A spring lifts a small vertical slider after every pick. At the top, a lug on the slider would strike the steel end of its guide rail. A cushion is needed on the lug. Measure from the slider's flat face, on its centre line.

- The lug is 24 mm wide and reaches 8.5 mm out from the face.
- The rail's end is 9 mm wide and starts 3.5 mm from the face.
- A fixed 4 mm pin, centred 5 mm from the face, passes through an open slot in the lug as the slider goes down. It must not touch the cushion.
- The gap between lug and rail end at the upper stop is 2 mm.
- The spring presses with 6.2 N there; strokes repeat thousands of times an hour, near oily rails.
- 1,200 a year.

Steel on aluminium would hammer at every stroke, so the stop needs rubber, and the oil near the rail points to NBR. The 2 mm gap sets the sheet's thickness. The pad is laser-cut from flat sheet, which needs no mould, and glued to the lug.

It is 18 mm wide, 3 mm in from each end of the lug, and covers the lug's full 8.5 mm depth. A slot 4.6 mm wide opens toward the rail and leaves 0.3 mm on each side of the pin. The slot ends in a half circle round the pin's centre, so the pad stays in one piece behind it.

The rail's end still meets about 20 mm² of rubber, on both sides of the slot. At 6.2 N that is 0.31 MPa, a light load that squeezes the pad only a little while the slider waits at the top.

The model, in build123d:

```python
"""Slider pad. The slider's centre line is x = 0 and its flat face lies at y = -18; the lug reaches from there to y = -9.5. The glued underside is z = 0."""

from build123d import *

RAIL_9 = dict(w=9, h=6.5, waist=7.4, pitch=20, hole=3.5, head=6, sink=3.5, top=10, gap=2, wide=20, long=39.9, steel=29.9, along=16, across=15, m=3, deep=3)
REGISTER = 1  # depth of the channel that locates the guide rail in its mounting plate, which is PLATE_T thick
PLATE_T = 9
SLIDER_W = 24
SLIDER_PAD_T = 2
Z_RAIL_Y = REGISTER - PLATE_T
SLIDER_Y, LUG_Y = Z_RAIL_Y - RAIL_9["top"], -PLATE_T - 0.5
SPRING_Y = -13
GUIDE_STEM = 4

with BuildPart() as pad:
    with BuildSketch():
        with Locations((0, (SLIDER_Y + LUG_Y) / 2)):
            Rectangle(SLIDER_W - 6, LUG_Y - SLIDER_Y)
        with Locations((0, LUG_Y)):
            SlotCenterToCenter(2 * (LUG_Y - SPRING_Y), GUIDE_STEM + 0.6, rotation=90, mode=Mode.SUBTRACT)
    extrude(amount=SLIDER_PAD_T)

result = pad.part
```
